This cover closes one upper corner of a pallet robot and carries an emergency stop button that people can hit from either side. 150 a year. Sizes in mm: x and y from the robot's centre, z from the ground.

- It rests on a steel ring at z 261.6, with M4 threads at (366, 185), (366, 350), (366, 505) and (160, 618).
- Its top must be flush with the deck at z 265. The deck's edge runs along x 354 to y 520, then to (212, 598), then along y 598.
- A side door ends at y 139, its face at x 393; an end panel ends at x 119, its face at y 651. Both faces are given at z 140 and lean in 3°.
- Below z 140 a scanner looks out. A camera opening in the end reaches x 206 at z 140 and x 188 at z 184.
- Button: 16 mm thread, on a shield-shaped plate 84 x 59.
- The bumper protects what stays within x 405 and y 675.

A large, light shell in small numbers suits vacuum forming. It is 3.4 mm ABS, formed over one tool, then trimmed, routed and drilled. The walls lean in 3° to leave the tool, and the outer edges are rounded to 8 mm.

The faces stand at x 402 and y 657, inside the bumper's line, with a 45 mm chamfer at the corner. Where the cover meets door and panel, bevels step back to just behind their faces, with a 1 mm gap.

The top corner is cut off by a slanted facet that rises from z 200 to the top at about 41°. It faces up and outward, so the button can be struck from the end or the side. The facet widens upward as the shield plate does. The button's 16.3 mm hole lies 49 mm up the slope.

At 3.4 mm the top lies on the ring and comes flush with the deck. Four countersunk screws stay below the surface. Routed inside corners have a 4 mm radius.

The part in build123d (millimetres):

```python
"""Corner cover."""

import functools
import math
from build123d import *

DECK_T = 3.42
CLEAR = {3: 3.4, 4: 4.5, 5: 5.5, 6: 6.6, 8: 9}  # ISO 273 clearance holes
SINK_D = 9
LENGTH = 1400
WIDTH = 860
HEIGHT = 315
SKIN, EDGE_R, SEAM = 3.4, 8, 1  # wall and edge radius of the formed covers, gap between two
DRAFT = 3  # the upright walls lean in
CORNER = 45  # plan chamfer of bumper and body
TOOL_RUN, NOTCH_RUN = 30, 12  # the covers' shapes and notches run on this far past their trim lines
TRIM_R = 4  # inside corners that the router leaves
BODY_X, BODY_Y, BODY_Z, DECK_Z = 402, 657, 140, 265
FACET_Z, FACET_X, FACET_Y = 200, 205, 548  # the slanted corner: its tip, and where it meets the top edges
PANEL_X = 120
PANEL_BEVEL = 9
DOOR_Y = 140
DOOR_BEVEL = 12
RECESS_Z, RECESS_TOP_X, RECESS_FOOT_X = 184, 188, 206  # camera recess in each end
DECK_X, DECK_Y, DECK_CUT_X, DECK_CUT_Y = 354, 598, 212, 520
STOP_UP = 49
STOP_HOLE = 16.27
RING_TOP = DECK_Z - DECK_T
COVER_TOP = RING_TOP + SKIN
COVER_SCREWS = [(366, 185), (366, 350), (366, 505), (160, 618)]


def lean(point, heading, rise=DRAFT):
    """The plane through point that faces toward heading, tipped up by rise; its x is level."""
    h, r = math.radians(heading), math.radians(rise)
    return Plane(point, x_dir=(-math.sin(h), math.cos(h), 0), z_dir=(math.cos(h) * math.cos(r), math.sin(h) * math.cos(r), math.sin(r)))


def through(a, b, c):
    """The plane through three points that faces upward."""
    normal = (Vector(b) - Vector(a)).cross(Vector(c) - Vector(a))
    return Plane(a, x_dir=Vector(0, 0, 1).cross(normal * normal.Z), z_dir=normal * normal.Z)


def outline(points, radius=0):
    """A polygon, whichever way round its points run, with rounded corners."""
    turning = sum(a[0] * b[1] - b[0] * a[1] for a, b in zip(points, [*points[1:], points[0]]))
    with BuildSketch() as shape:
        Polygon(*(points if turning > 0 else points[::-1]), align=None)
        if radius:
            fillet(shape.vertices(), radius)
    return shape.sketch


def beside(path, distance):
    """The points of a line that runs at distance to the left of path."""
    ways = [(Vector(b) - Vector(a)).normalized() for a, b in zip(path, path[1:])]
    lefts = [Vector(-w.Y, w.X) for w in ways]
    shifts = [(a + b) / (1 + a.dot(b)) for a, b in zip([lefts[0], *lefts], [*lefts, lefts[-1]])]
    return [(p[0] + s.X * distance, p[1] + s.Y * distance) for p, s in zip(path, shifts)]


def faceted(planes, radius, inset=0):
    """The solid behind all planes with its edges rounded, or the one that lies inset within it."""
    with BuildPart() as block:
        Box(2 * LENGTH, 2 * LENGTH, 2 * LENGTH)
        for plane in planes:
            split(bisect_by=plane.offset(-radius), keep=Keep.BOTTOM)
        offset(amount=radius - inset, kind=Kind.ARC)
    return block.part


def notch(top, foot, height):
    """A trapezium that stands on a cover's lower edge and runs on below it, from its half widths."""
    run = foot + (foot - top) * NOTCH_RUN / height
    return [(run, -NOTCH_RUN), (top, height), (-top, height), (-run, -NOTCH_RUN)]


BODY_SIDE, BODY_END = lean((BODY_X, 0, BODY_Z), 0), lean((0, BODY_Y, BODY_Z), 90)
LEAN_TOP, LEAN_TIP = ((z - BODY_Z) * math.tan(math.radians(DRAFT)) for z in (COVER_TOP, FACET_Z))
FACET_TIP = (BODY_X - CORNER - LEAN_TIP * math.tan(math.radians(22.5)), BODY_Y - LEAN_TIP, FACET_Z)
FACET = through(FACET_TIP, (FACET_X, BODY_Y - LEAN_TOP, COVER_TOP), (BODY_X - LEAN_TOP, FACET_Y, COVER_TOP))
STOP_SEAT = Plane(FACET.from_local_coords((0, STOP_UP, 0)), x_dir=FACET.x_dir, z_dir=FACET.z_dir)
DECK_CORNER = [(DECK_X, DECK_CUT_Y), (DECK_CUT_X, DECK_Y)]
COVER_TRIM = beside([(DECK_X, 0), *DECK_CORNER, (0, DECK_Y)], -SEAM)
CAMERA_NOTCH = notch(RECESS_TOP_X, RECESS_FOOT_X, RECESS_Z - BODY_Z)


@functools.cache
def corner_cover_form(inset=0):
    return faceted([
        BODY_SIDE, BODY_END, lean((BODY_X - CORNER, BODY_Y, BODY_Z), 45), FACET, Plane.XY.offset(COVER_TOP),
        lean((PANEL_X + PANEL_BEVEL, BODY_Y, BODY_Z), 135), lean((BODY_X, DOOR_Y + DOOR_BEVEL, BODY_Z), -45),
        lean((PANEL_X - TOOL_RUN, 0, BODY_Z), 180), lean((0, DOOR_Y - TOOL_RUN, BODY_Z), 270), Plane((0, 0, BODY_Z - TOOL_RUN), z_dir=(0, 0, -1)),
    ], EDGE_R, inset)


@functools.cache
def make_corner_cover():
    with BuildPart() as cover:
        add(corner_cover_form())
        add(corner_cover_form(SKIN), mode=Mode.SUBTRACT)
        with Locations((PANEL_X, DOOR_Y, BODY_Z)):
            Box(WIDTH, LENGTH, HEIGHT, align=Align.MIN, mode=Mode.INTERSECT)
        with BuildSketch():  # opening for the deck
            add(outline([(0, 0), *COVER_TRIM], TRIM_R))
        extrude(amount=HEIGHT, mode=Mode.SUBTRACT)
        with BuildSketch(BODY_END):  # its share of the camera recess
            add(outline(CAMERA_NOTCH, TRIM_R))
        extrude(amount=TOOL_RUN, both=True, mode=Mode.SUBTRACT)
        with Locations(STOP_SEAT):
            Cylinder(STOP_HOLE / 2, 4 * SKIN, mode=Mode.SUBTRACT)
        with Locations([(x, y, COVER_TOP) for x, y in COVER_SCREWS]):
            CounterSinkHole(CLEAR[4] / 2, SINK_D / 2, depth=2 * SKIN, counter_sink_angle=90)
    return cover.part


result = make_corner_cover()
```
